Two upright film rollers in a wrapping robot need their top ends held. Datum: the face of the carriage's back plate that this part bolts to (x 0, positive away from the plate), machine's centreline (y 0), underside of this part (z 0), in mm.
- Roller shafts, 20 diameter, pass up at x 59, y −40 and 70. Their flange bearings sit on top, each with two M6 screws 53 apart along y. Load 600 N each, sideways.
- The back plate takes M6 screws from behind at y −60 and 120, z 32.
- M6 screws hold a guide roller's shaft at x 49, y −108, a gate rod at 119, 45, and two pillars at 114.5, −10 and 104, −74.5.
- An M12 × 1 switch screws in at 111, −48.
- Rollers of 40 diameter pass at 152, 88 and 106, 150.
- Film runs below z 0: nothing may hang there.
- 1,500 a year.

One folded sheet does it: a level plate with a flange turned up against the back plate, so that nothing hangs into the film. It is laser-cut from 6 mm S235, folded and tapped. 6 mm gives the M6 screws of bearings and flange a thread as long as their diameter, with no nuts to hold.

The roller loads act in the plate's plane. Two of 600 N at 59 mm make 71 N m, which the flange screws, 180 mm apart, take with about 390 N each.

The shafts pass through 28 mm holes, 4 mm clear all round. The far corner is cut off on a slant and clears the two passing rollers by about 10 and 6 mm. A 28 mm wide ear reaches out to the guide roller's shaft, beyond the plate's straight edge. The flange is 44 mm high, 12 mm past its screws.

CAD program (CadQuery, mm):

```python
"""Bearing plate. The back plate's face, x 0 in the brief, lies at x 246 here; y and z are the brief's."""

import cadquery as cq

BOTH = (-1, 1)
CLEAR = {3: 3.4, 4: 4.5, 5: 5.5, 6: 6.6, 8: 9, 10: 11, 12: 13.5}  # ISO 273 clearance holes
BACK_X = 240
PLATE_T = 6
ENTRY_IDLER = (295, -108)
ENTRY_EAR = 14
MID_LEFT = -86
MID = [(BACK_X, MID_LEFT), *[(ENTRY_IDLER[0] + s * ENTRY_EAR, y) for s in BOTH for y in (ENTRY_IDLER[1] - ENTRY_EAR, MID_LEFT)[::s]],
       (373, MID_LEFT), (382, 30), (382, 58), (318, 154), (BACK_X, 154)]
MID_ROUND = 8
PLATE_FLANGE = 44
PLATE_BOLTS_Y = (-60, 120)
PLATE_BOLT_IN = 32
PILLARS = [(360.5, -10), (350, -74.5)]
ROLLERS = [(305, -40), (305, 70)]
UNIT_BOLTS = 26.5
UNIT_HOLE = 28  # under each bearing unit
GATE_HINGE = (365, 45)
GATE_SWITCH = (357, -48)

PLATE_X = BACK_X + PLATE_T
UNIT_SPOTS = [(x, y + s * UNIT_BOLTS) for x, y in ROLLERS for s in BOTH]

# The outline; its corners at the back and at (382, 30) stay sharp
outline = (
    cq.Workplane("XY")
    .polyline(MID)
    .close()
    .extrude(PLATE_FLANGE)
    .edges("|Z")
    .filter(lambda e: e.Center().x > PLATE_X and abs(e.Center().y - 30) > 1)
    .fillet(MID_ROUND)
)

# The folded sheet, with an inner radius of PLATE_T
plate = (
    cq.Workplane("XZ")
    .moveTo(PLATE_X, PLATE_FLANGE)
    .lineTo(PLATE_X, 2 * PLATE_T)
    .tangentArcPoint((2 * PLATE_T, -2 * PLATE_T))
    .lineTo(460, 0)
    .lineTo(460, PLATE_T)
    .lineTo(PLATE_X + 2 * PLATE_T, PLATE_T)
    .tangentArcPoint((-PLATE_T, PLATE_T))
    .lineTo(PLATE_X + PLATE_T, PLATE_FLANGE)
    .close()
    .extrude(300, both=True)
    .intersect(outline)
)

# Bolts through the flange
plate = (
    plate.copyWorkplane(cq.Workplane("YZ", origin=(PLATE_X + PLATE_T, 0, 0)))
    .pushPoints([(y, PLATE_BOLT_IN) for y in PLATE_BOLTS_Y])
    .hole(6)
)

# Holes through the plate
plate = (
    plate.copyWorkplane(cq.Workplane("XY", origin=(0, 0, PLATE_T)))
    .pushPoints(ROLLERS)
    .hole(UNIT_HOLE)
    .pushPoints([GATE_SWITCH])
    .hole(12)
    .pushPoints(UNIT_SPOTS)
    .hole(6)
    .pushPoints([ENTRY_IDLER, GATE_HINGE, *PILLARS])
    .hole(CLEAR[6])
)

result = plate
```
